I need the cylindrical wall of a small blast vessel. It has to hold 14.2 MPa of gas pressure once, without yielding; after that the vessel is scrapped.

Heights are above the robot's deck. Below you is a dished floor with a straight rim, 236 mm inside, that ends at 91.4. Above you is the lid's seat, a flat ring whose underside is at 134. Both will take your grade of material and your outside diameter, and both joints must carry the full pressure load. The bore must run smoothly into the floor's. Outside, a skin of 281 mm bore leaves room for padding, which you shouldn't count on for strength. Keep it light, as two people lift the robot. 30 a year.

Hoop tension sets the wall. With a 236 mm bore, 6 mm of plate carries 14.2 × 236 / (2 × 6) = 279 MPa. S355 yields at 355, so that leaves a factor of 1.27. At 5 mm the stress is 335 MPa, too close for a weld in the same wall; at 4 mm it's 419 and the vessel yields. Ordinary S235 would need over 7 mm and weigh more.

So it's a plain ring, 236 inside and 248 outside, 42.6 mm high, which fills the space between floor and seat. It leaves 16.5 mm to the skin for padding.

I have the strip laser cut, rolled and welded. The hoop tension pulls straight across that seam, so it's welded through the full 6 mm. The ends stay square, ready for full welds to floor and seat.

CAD program (CadQuery, mm):

```python
"""Pot liner. Its lower end is drawn at z = 0, which lies 91.4 above the deck."""

from math import acos, cos, degrees, radians, sin
import cadquery as cq

pot_bore = 236
vessel_t = 6
seat_t = 8
rim_t = 2
lid_z = 144
dish_crown, dish_knuckle, dish_flange, dish_z = 198, 38, 18, 8  # a deep dished head to DIN 28013


def polar(radius, angle, centre=(0, 0)):
    return centre[0] + radius * cos(radians(angle)), centre[1] + radius * sin(radians(angle))


liner_d = pot_bore + 2 * vessel_t
dish_centre = dish_crown + vessel_t
dish_blend = degrees(acos((pot_bore / 2 - dish_knuckle) / (dish_crown - dish_knuckle)))  # where the crown meets the knuckle, below level
knuckle_at = polar(dish_crown - dish_knuckle, -dish_blend, (0, dish_centre))
liner_z, seat_top = dish_z + knuckle_at[1] + dish_flange, lid_z - rim_t
liner_h = seat_top - seat_t - liner_z

result = cq.Workplane("XY").circle(liner_d / 2).circle(pot_bore / 2).extrude(liner_h)
```
